Fixed gear and housing of a small cycloidal reducer. Heights are from the rear face.

Twenty-two loose pins, 1.998 x 15.8 mm, lie on a 34 mm circle from 2.78 up, with 0.002 play. Each presses outward with up to 700 N over 7.4 mm, 51° off the radius. The discs sweep 34.4 mm. A loose steel ring, 36.2 mm across and 0.38 thick, keeps the pins' rear ends off the cover.

A cover (rear) and a race (front, face at 21.08) enter on 36.4 mm spigots, 2.4 long, with O-rings. M2 screws on a 40 mm circle reach 3.5 in: four behind, from 45°; eighteen in front, in threes 15° apart, centred on 0°, 60° and so on. A 1.2 mm dowel sits at each end, at 90° on 40.2.

The link has a 44 mm bore, its face at 10.38, and twelve M2.5 screws on a 50 mm circle, from 0°. Twelve M2.5 adapter screws thread in between. 1,000 a year, indoors.

The pins decide the steel. In a seat of its own radius, 700 N over 2 x 7.4 mm is 47 MPa, so 42CrMo4 as bought will do, unhardened. I turn it from tube in one piece with the mounting flange, so that no joint carries the torque.

The bore is 34.6 mm, 0.1 a side clear of the discs. It leaves seats that wrap to about 74° from the outward radius, beyond the 51° of the load. They are reamed as whole holes before the bore cuts them open, then form-ground true to the front recess.

Both recesses are 36.4 mm and open to 36.9 over 0.7 mm, which leads the O-rings in. The wall outside them is 3.8 mm, enough for M2 threads 4.6 deep. The flange is 3 mm thick and 55.5 across, with plain and tapped holes in turn. Above it, a shallow groove ends the band that centres the link.

CAD program (build123d, mm):

```python
"""Pin ring."""

from math import cos, dist, radians, sin
from build123d import *

BREAK, LEAD_IN = 0.2, 0.3
END_PLAY, ROOM = 0.1, 0.3  # beside a piece that runs between faces; between pieces that pass each other
BODY_D, BLEND = 44, 0.4
FLANGE_D, FLANGE_T = 55.5, 3
BODY_H = 10.7
BAND_H, BAND_GROOVE = 3.5, 0.5  # the band above the flange centres the reducer in its host, and ends in a groove
MOUNT_PCD = 50
MOUNT_HOLES = 12
MOUNT_HOLE_D = 2.7
MOUNT_THREAD = 2.5
SCREW_PCD, SCREW_GROUPS, SCREW_STEP = 40, 6, 15  # groups of three
SCREW_D = 2
SCREW_PITCH = 0.4
SCREW_THREAD_DEPTH = 4.6
SCREW_DRILL_DEPTH = 5.6
DOWEL_D = 1.2
DOWEL_ANGLE = 90
DOWEL_DEPTHS = (3, 4)
SPIGOT_D, SPIGOT_H, SPIGOT_GAP = 36.4, 2.4, 0.1  # lower race and base in the pin ring
DOWEL_PCD = (BODY_D + SPIGOT_D) / 2  # in the middle of the pin ring's wall, 1.6 d from each edge
MOUTH_D, MOUTH_L = SPIGOT_D + 0.5, 0.7  # the O-rings' lead-in of 20 degrees, ISO 3601-2
BASE_SCREW_ANGLES = (45, 135, 225, 315)
LOBES = 21
RING_PINS, PIN_PCD, PIN_SEAT_D, PIN_L, SEAT_MOUTH = LOBES + 1, 34, 2, 15.8, 2.3
RING_BORE = 34.6
SUPPORT_T = 4
POST_THREAD = 2.5
HUB_D = 14
STUB = 6
STRIP_T = 0.38
INPUT_SEAL = (HUB_D, 20, 3)
SEAL_STOP_T = 0.8
Z_BASE = STUB
Z_THRUST = Z_BASE + INPUT_SEAL[2] + SEAL_STOP_T
Z_SUPPORT = Z_THRUST + ROOM + POST_THREAD
Z_FLOOR = Z_SUPPORT + SUPPORT_T  # where the ring pins begin; the Z_ heights count from the rear end of the input shaft, not of this part
Z_PIN_RING = Z_FLOOR - STRIP_T - SPIGOT_H
Z_LOWER_RACE = Z_FLOOR + PIN_L + END_PLAY + SPIGOT_H
Z_FLANGE = Z_LOWER_RACE - BODY_H
SCREW_ANGLES = [360 / SCREW_GROUPS * group + SCREW_STEP * k for group in range(SCREW_GROUPS) for k in (-1, 0, 1)]
OVER = Rot(180, 0, 0)


def polar(pcd, angle, z=0):
    return (pcd / 2 * cos(radians(angle)), pcd / 2 * sin(radians(angle)), z)


def circle_of(pcd, count, start=0, z=0):
    return [polar(pcd, start + 360 / count * k, z) for k in range(count)]


def chamfered(corners):
    """The points (radius, z) of a turned outline, from its corners (diameter, z) or (diameter, z, chamfer)."""
    plain, points = [(c[0] / 2, c[1]) for c in corners], []
    for k, (r, z) in enumerate(plain):
        if len(corners[k]) == 2:
            points.append((r, z))
            continue
        for other in (plain[k - 1], plain[(k + 1) % len(plain)]):
            share = corners[k][2] / dist((r, z), other)
            points.append((r + (other[0] - r) * share, z + (other[1] - z) * share))
    return points


def half_section(corners):
    with BuildSketch(Plane.XZ) as sketch:
        with BuildLine():
            Polyline(*chamfered(corners), close=True)
        make_face()
    return sketch.sketch


def ring_sketch(bore, outside, z):
    with BuildSketch(Plane.XY.offset(z)) as sketch:
        Circle(outside / 2)
        Circle(bore / 2, mode=Mode.SUBTRACT)
    return sketch.sketch


def circles(part, d, z):
    return part.edges().filter_by(GeomType.CIRCLE).filter_by(lambda e: abs(e.radius - d / 2) < 0.01 and abs(e.center().Z - z) < 0.01)


def from_below(*places):
    return [Pos(at) * OVER for at in places]


def screw_places(z=0):
    return [polar(SCREW_PCD, angle, z) for angle in SCREW_ANGLES]


def base_screw_places(z=0):
    return [polar(SCREW_PCD, angle, z) for angle in BASE_SCREW_ANGLES]


def dowel_place(z=0):
    return polar(DOWEL_PCD, DOWEL_ANGLE, z)


RING_H, FLANGE_TOP = Z_LOWER_RACE - Z_PIN_RING, Z_FLANGE - Z_PIN_RING
SEATS_FROM, SEATS_TO = Z_FLOOR + SPIGOT_GAP - Z_PIN_RING, RING_H - SPIGOT_H - SPIGOT_GAP
PIN_RING_SECTION = [
    (MOUTH_D, 0), (BODY_D, 0, BREAK), (BODY_D, FLANGE_TOP - FLANGE_T), (FLANGE_D, FLANGE_TOP - FLANGE_T, BREAK), (FLANGE_D, FLANGE_TOP, BREAK),
    (BODY_D, FLANGE_TOP), (BODY_D, RING_H, BREAK), (MOUTH_D, RING_H), (SPIGOT_D, RING_H - MOUTH_L), (SPIGOT_D, SEATS_TO), (RING_BORE, SEATS_TO),
    (RING_BORE, SEATS_FROM), (SPIGOT_D, SEATS_FROM), (SPIGOT_D, MOUTH_L)]

with BuildPart() as ring:
    revolve(half_section(PIN_RING_SECTION), Axis.Z)
    fillet(circles(ring, BODY_D, FLANGE_TOP), BLEND)
    extrude(ring_sketch(BODY_D - 2 * BREAK, FLANGE_D, FLANGE_TOP + BAND_H), BAND_GROOVE / 2, both=True, mode=Mode.SUBTRACT)
    with Locations((0, 0, FLANGE_TOP)):
        with PolarLocations(MOUNT_PCD / 2, MOUNT_HOLES):
            CounterSinkHole(MOUNT_HOLE_D / 2, MOUNT_HOLE_D / 2 + BREAK, counter_sink_angle=118)
        with PolarLocations(MOUNT_PCD / 2, MOUNT_HOLES, 180 / MOUNT_HOLES):
            CounterSinkHole(MOUNT_THREAD / 2, MOUNT_THREAD / 2 + BREAK, counter_sink_angle=118)
    with Locations(*from_below(*circle_of(PIN_PCD, RING_PINS, 0, SEATS_FROM))):  # form-ground true to the race's recess, by an outside firm
        CounterSinkHole(PIN_SEAT_D / 2, SEAT_MOUTH / 2, counter_sink_angle=118)
    with Locations(*screw_places(RING_H), *from_below(*base_screw_places())):
        CounterSinkHole(SCREW_D / 2, (SCREW_D + BREAK) / 2, SCREW_THREAD_DEPTH, 90)
        Hole((SCREW_D - SCREW_PITCH) / 2, SCREW_DRILL_DEPTH)
    for place, depth in zip((dowel_place(RING_H), *from_below(dowel_place())), DOWEL_DEPTHS):
        with Locations(place):
            CounterSinkHole(DOWEL_D / 2, DOWEL_D / 2 + LEAD_IN, depth, 90)

result = ring.part
```
